- Takes the lengthwise share of a steering cylinder's push into a vehicle frame.
- Datum: the cylinder's vertical base pin, at the cylinder's mid-height. x runs lengthwise toward the vehicle's end, y sideways, away from the cylinder.
- Two 10 mm lugs hold the pin, at 18 to 28 mm above and below the datum. Their side edges end at y = 28.
- A cross plate, which takes the sideways share, stands at x = -28.
- The frame offers two places to join, both 98 mm above the datum: the underside of a 40 mm wide tube centred at x = -20, and the edge of a 12 mm plate at x = 210.
- Force: 12.6 kN at most, of which up to 9.3 kN acts along x, either way.
- Mud and rain; 120 needed yearly.

Lengthwise force arrives 98 mm below the frame, and the frame can be reached only at two places. The piece is therefore a flat plate parallel to that force, laser-cut from 8 mm S355 and welded. Its middle lies 32 mm beside the pin, but the cylinder's whole force points nearly at the corner where this plate meets the cross plate, so little twist is left.

It stands against the lugs' edges at y = 28 and runs 238 mm, from the cross plate to the ring plate's edge. It is 134 mm deep, which takes it 8 mm below the lower lug and leaves room for that lug's weld.

The moment, 9.3 kN x 98 mm = 0.91 kN m, becomes a pair of about 4 kN over the 224 mm between the two joints. It fades toward the far end, so the lower edge slopes up from full depth to 25 mm. There the shear is 4.1 kN / (25 x 8) = about 20 MPa. The two corners at the ends of that slope are rounded.

CAD program (OpenSCAD, mm):

```openscad
// Anchor web.
//
// The origin is its top corner at the cross plate, 98 mm above the pin's datum and at x = -28 from it.
// x runs toward the vehicle's end, y is up, and z goes through the thickness.

$fn = 96;

FRAME_TOP = 660;
RAIL_H = 60;
FRAME_UNDER = FRAME_TOP - RAIL_H;
WHEELBASE = 1480;
PIVOT_X = WHEELBASE / 2;
RING_H = 60;
SEAT_W = 480;
SEAT_T = 10;
SEAT_Z = FRAME_UNDER - SEAT_T;
AXLE_Z = 240;
TOP_T = 10;
TOP_Z = SEAT_Z - RING_H - TOP_T - AXLE_Z;  // underside of the upper lug, above the axle
LEVER_GAP = 36;
RAM_Z = AXLE_Z + TOP_Z - LEVER_GAP / 2;
ANCHOR = [290, 140];
ANCHOR_T = 8;
ANCHOR_ROOM = 28;

ANCHOR_H = FRAME_UNDER - RAM_Z + LEVER_GAP / 2 + TOP_T + ANCHOR_T;

// Points of an arc from angle a to angle b, both ends included.
function arc(centre, r, a, b) =
    let (n = ceil((b - a) / 360 * $fn))
    [for (i = [0:n]) centre + r * [cos(a + (b - a) * i / n), sin(a + (b - a) * i / n)]];

module anchor_web() {
    length = PIVOT_X - SEAT_W / 2 - ANCHOR[0] + ANCHOR_ROOM;
    foot = 60;
    end_h = 25;
    foot_r = 10;
    end_r = 5;
    slope = atan2(ANCHOR_H - end_h, length - foot);  // of the lower edge

    linear_extrude(ANCHOR_T)
        polygon(concat(
            [[0, 0], [0, -ANCHOR_H]],
            arc([foot - foot_r * tan(slope / 2), -ANCHOR_H + foot_r], foot_r, -90, slope - 90),
            arc([length - end_r, -end_h + end_r * tan((90 - slope) / 2)], end_r, slope - 90, 0),
            [[length, 0]]
        ));
}

anchor_web();
```
